A drone's tailplane comes off for transport. This part sits in its centre and seats it on the rocker that turns it.

Datum: the rocker's axis, on the tailplane's chord plane; x sideways, y forward, z up, in mm. The rocker's body is 26 wide and reaches back to y -9.6. From it a flat tongue 40 wide runs aft, with its top at z -5.7, to y -48. An M4 knob at y -28 screws down into the tongue and clamps with 300 N through a washer of 9 diameter at z 5.7.

The part sits between two skins 0.45 thick, with 0.15 for glue. Their outside is a symmetric section, 8% thick: 138 in chord in the middle, with its nose at y 39, and tapering to 131 at x ±32, with its nose at y 36.3. A plywood spar 3 thick crosses at y -16, in the upper half only. Foam cores begin at x ±32.4.

If only one side of the tailplane is loaded, the seat sees about 0.7 N m. It must not rock or open. Build rate: 300 a year.

The clamp force must go straight from knob to tongue and not through thin skins. The block therefore has a sole that passes through the lower skin to z -5.7, and a 10 mm boss that rises through the upper one to z 5.7, with a 4.4 mm hole for the knob's screw.

The sole decides whether the joint rocks. I make it 40 x 34 mm, as wide as the tongue. Two pockets hollow its middle, so the pressure sits further out. It then stays shut until the moment reaches 300 N x 6.6 mm = 2.0 N m in pitch, and slightly more in roll, nearly three times the load.

A notch 26.3 mm wide fits over the rocker's body with 0.15 mm a side and keeps the tailplane square. A slot of 3.2 mm in the upper half takes the spar. The outer faces follow the inside of the skins, which gives a wide bond out to x ±32, and two more pockets save weight.

PA12 powder printing makes these curved faces and pockets in one piece, without a mould.

The model, in CadQuery:

```python
"""Tailplane block. Its sole passes through the lower skin. Under the knob's 300 N it stays shut on the rocker up to 2 N m, in pitch and in roll.

Here the rocker's axis lies at y -735, not at y 0 as in the brief; x and z are the same."""

import math
import cadquery as cq

WING_WALL = 0.45
BOND = 0.15
PLY = 3
EDGE_HALF = 0.45  # half the trailing edge's thickness
BOLT_D = 4
TAILPLANE = [(0, -696, -834), (214, -714, -807)]
TAIL_THICK = 0.08
TAIL_PIVOT_Y = -735
TAIL_SPAR_Y = -751
KNOB_Y = -763
NOTCH_Y = -745
ROCKER_W = 26
TAIL_SEAT = 5.7
TAIL_SOLE = (40, 34)
TAIL_BLOCK_X = 32


def thickness(s):
    """NACA four-digit half thickness at the share s of the chord; 1 at its thickest."""
    return 10 * (0.2969 * math.sqrt(s) - 0.126 * s - 0.3516 * s**2 + 0.2843 * s**3 - 0.1036 * s**4)


def foil(station, inset=0, thick=TAIL_THICK, to=1):
    """An aerofoil across x, inset from the outside, as far back as the share to."""
    x, front, back = station
    chord, nose = front - back, front - 1.1 * inset
    shares = [to * (1 - math.cos(k * math.pi / 24)) for k in range(13)]

    def spot(s, face):
        y = nose - s * (nose - back - inset)
        half = (thick * chord / 2 - inset) * thickness(s) + (EDGE_HALF - inset) * s**3
        return y, face * half

    points = [spot(s, -1) for s in shares[:0:-1]] + [spot(s, 1) for s in shares]
    return (
        cq.Workplane("YZ", origin=(x, 0, 0))
        .spline(points, parameters=list(range(len(points))))
        .close()
        .val()
    )


wide, long = TAIL_SOLE
root, tip = TAILPLANE
share = TAIL_BLOCK_X / tip[0]
end = tuple(a + (b - a) * share for a, b in zip(root, tip))
stations = [(-end[0], *end[1:]), root, end]

core = cq.Workplane(
    obj=cq.Solid.makeLoft([foil(s, WING_WALL + BOND, to=0.66) for s in stations], True)
)
front = cq.Workplane("XY", origin=(0, TAIL_PIVOT_Y + 16, 0)).box(200, 200, 200, centered=(True, False, True))
core = core.cut(front)

sole = (
    cq.Workplane("XY", origin=(0, KNOB_Y, -TAIL_SEAT))
    .rect(wide, long)
    .extrude(TAIL_SEAT)
    .edges("|Z")
    .fillet(2)
)
seat = cq.Workplane("XY", origin=(0, KNOB_Y, 0)).circle(5).extrude(TAIL_SEAT)
core = core.union(sole).union(seat)

sole_front = KNOB_Y + long / 2
bevel = (
    cq.Workplane("YZ")
    .polyline([(sole_front + 1, -TAIL_SEAT), (sole_front + 1, 1 - TAIL_SEAT), (sole_front - 0.5, -TAIL_SEAT)])
    .close()
    .extrude(60, both=True)
)
notch = (
    cq.Workplane("XY", origin=(0, NOTCH_Y, 0))
    .box(ROCKER_W + 0.3, -NOTCH_Y, 120, centered=(True, False, True))
    .edges("|Z")
    .fillet(0.3)
)
bolt = cq.Workplane("XY", origin=(0, KNOB_Y, 0)).circle((BOLT_D + 0.4) / 2).extrude(60, both=True)
core = core.cut(bevel).cut(notch).cut(bolt)

pockets = (
    cq.Workplane("XY", origin=(0, KNOB_Y - 2, -TAIL_SEAT))
    .pushPoints([(11, 0), (-11, 0)])
    .rect(8, 20)
    .extrude(TAIL_SEAT + 2)
    .edges("|Z")
    .fillet(2)
)
windows = (
    cq.Workplane("XY", origin=(0, TAIL_PIVOT_Y + 3, -60))
    .pushPoints([(TAIL_BLOCK_X - 9, 0), (9 - TAIL_BLOCK_X, 0)])
    .rect(12, 20)
    .extrude(120)
    .edges("|Z")
    .fillet(2)
)
spar = cq.Workplane("XY", origin=(0, TAIL_SPAR_Y, 0)).box(100, PLY + 0.2, 60, centered=(True, True, False))

result = core.cut(pockets).cut(windows).cut(spar)
```
